- The rim of a belt guard: it closes the gap between a flat back plate and a flat front plate, around two pulleys and their V-belt. It is welded to the front plate, which two screws hold on spacers that stand on the back plate.
- Pulley rims are 116 mm on the spindle and 84 mm on the motor, 229.6 mm apart. To tighten the belt, the motor moves up to 8 mm away while the guard stays.
- Both plates are rounded to 132 mm about the spindle and 108 mm about the motor, with straight tangents between.
- Along the shafts, from the motor's shoulder: the back plate's face is at 2.7 mm, the motor's shaft ends at 50 mm, and a cabinet door lies at 58.1 mm. Front plate and screw heads take 4 mm of that. The door's frame starts at 54.7 mm; as the guard swings with the wheel head, the frame covers up to 19 mm of its edge at the spindle. The front plate alone is 1.2 mm thick.
- The motor turns at 2860 rpm. A thrown belt of 57 g at 12 m/s brings 0.5 x 0.057 x 12² = 4 J.
- Fingers must not reach the belt from the side. The room is dry.
- Forty machines a year, one band each.

- **Process:** a laser-cut strip of 1.21 mm DC01, rolled to the loop and closed by one welded seam. At 40 a year this needs no press tool. Mild steel dents under a thrown belt and does not shatter.
- **Outline:** the outside follows the plates' edges, with radii of 66 and 54 mm, so no gap is left for a finger.
- **Clearance:** at the spindle, 66 - 1.21 - 58 = 6.8 mm remains to the pulley. At the motor it is 54 - 1.21 - 42 = 10.8 mm. That end needs more, because tightening the belt uses up to 8 mm and leaves 2.8 mm.
- **Depth:** 50 mm. From the back plate's face the band reaches 52.7 mm, which is 2.7 mm past the end of the motor's shaft. With 4 mm for front plate and screw heads, the guard ends at 56.7 mm and stays clear of the door. The front plate ends at 53.9 mm, which leaves only 0.8 mm to the door's frame; the screw heads lie within the frame's opening. That is too little: the bed, which carries the wheel head, is held by M12 bolts in 14 mm holes and can sit 1 mm nearer the frame, where the guard would rub as it swings. Band and spacers must be shortened to 49 mm. This leaves 1.8 mm to the frame, and the band still reaches 1.7 mm past the shaft.
- **Plain strip:** the band has no holes or flanges of its own.

The model, in FreeCAD:

```python
"""Wheel guard band. z = 0 is the back plate's face, 2.7 mm from the motor's shoulder; +z points to the door."""

import math

import FreeCAD as App
import Part
from FreeCAD import Vector

GUARD_T = 1.21
SMALL_PULLEY = 80
LARGE_PULLEY = 112
WHEEL_BELT = 762
GUARD_LARGE = 132
GUARD_SMALL = 108
GUARD_DEPTHS = (50, 40)


def sin(degrees):
    return math.sin(math.radians(degrees))


def cos(degrees):
    return math.cos(math.radians(degrees))


def belt_centres(length):
    free = length - math.pi * (SMALL_PULLEY + LARGE_PULLEY) / 2
    return (free + math.sqrt(free**2 - 2 * (LARGE_PULLEY - SMALL_PULLEY) ** 2)) / 4


def belt_loop(length, large, small):
    """Two arcs of these radii and their tangents, from the spindle at the origin to the motor along +x."""
    centres = belt_centres(length)
    lean = math.degrees(math.asin((large - small) / centres))
    a = Vector(large * sin(lean), large * cos(lean), 0)
    b = Vector(centres + small * sin(lean), small * cos(lean), 0)
    c, d = Vector(b.x, -b.y, 0), Vector(a.x, -a.y, 0)
    return Part.Wire([
        Part.LineSegment(a, b).toShape(),
        Part.Arc(b, Vector(centres + small, 0, 0), c).toShape(),
        Part.LineSegment(c, d).toShape(),
        Part.Arc(d, Vector(-large, 0, 0), a).toShape(),
    ])


def guard_outline(belt, inset=0):
    return Part.Face(belt_loop(belt, GUARD_LARGE / 2 - inset, GUARD_SMALL / 2 - inset))


belt = WHEEL_BELT
deep = GUARD_DEPTHS[0]

band = guard_outline(belt).extrude(Vector(0, 0, deep))
band = band.cut(guard_outline(belt, GUARD_T).extrude(Vector(0, 0, deep)))

result = band
Part.show(result)
```
